The underside of a robot base is closed by a flat plate. Oil and water collect on the table below, and must not creep in.

Datum: the base's turning axis, with x pointing forward.
- Plate outline: a circle of radius 96 joined to a rectangular bay 151 wide that ends at x = −131, corner radius 6.
- Opening to seal: a circle of radius 87 joined to a bay 130 wide that ends at x = −119.
- M3 screws: six at radius 90.5, at ±22.5°, ±67.5° and ±112.5° from x; two at (−104, ±69); two at (−125, ±30).
- Around each screw the base has a flat boss of 5.5 mm radius, which may stand into the opening.
- Tightened gap: 1.0 mm.
- Required: 400 a year.

The sealing land is only 9 mm wide round the circle, and most screws sit nearer its inner edge than its outer one. At radius 90.5, a 3.4 mm hole would leave just 1.8 mm of rubber toward the opening. I therefore add a round eye at every screw but the two at the rear, where the band is wide enough. It keeps 3.2 mm around the hole. The eyes have a radius of 4.9 mm, so the bosses support them fully.

Elsewhere the gasket follows the plate outside and the opening inside, giving 10.5 mm along the bay's sides and 12 mm at its rear.

Nitrile rubber suits the oil on the table. The sheet is 1.2 mm thick, squeezed to 1.0. The outline is irregular, but a steel-rule die cuts it in one piece with no joints to leak; strips laid end to end would leave several.

The part in CadQuery (millimetres):

```python
"""Bottom gasket."""

import math
import cadquery as cq

GASKET_SHEET = 1.2
BOX_BACK = -131
BOX_HALF = 76
CLEAR = {3: 3.4, 4: 4.5, 5: 5.5, 6: 6.6, 8: 9}
FLOOR_R = 96
LIP_R, LIP_BACK, LIP_HALF = 87, -119, 65  # the opening in the lip that the bottom gasket seals on
FLOOR_SCREWS = [(x, k * y) for x, y in [(90.5 * math.cos(a), 90.5 * math.sin(a)) for a in map(math.radians, (22.5, 67.5, 112.5))] + [(-104, 69), (-125, 30)] for k in (1, -1)]


def posts(points, r, z0, z1):
    """Round bosses from z0 to z1."""
    return cq.Workplane("XY").workplane(offset=z0).pushPoints(points).circle(r).extrude(z1 - z0)


def floor_plate(r, back, half):
    """A sheet with the outline of the base's underside: a circle, and the box behind it."""
    box = (
        cq.Workplane("XY")
        .box(80, 2 * half, GASKET_SHEET, centered=(False, True, False))
        .edges("|Z")
        .fillet(6)
        .translate((back, 0, 0))
    )
    return cq.Workplane("XY").circle(r).extrude(GASKET_SHEET).union(box)


outer = floor_plate(FLOOR_R, BOX_BACK, BOX_HALF - 0.5)
inner = floor_plate(LIP_R, LIP_BACK, LIP_HALF)
marks = FLOOR_SCREWS
thread = 3

opening = inner.cut(posts(marks, CLEAR[thread] / 2 + 3.2, -1, 2))

result = outer.cut(opening).cut(posts(marks, CLEAR[thread] / 2, -1, 2))
```
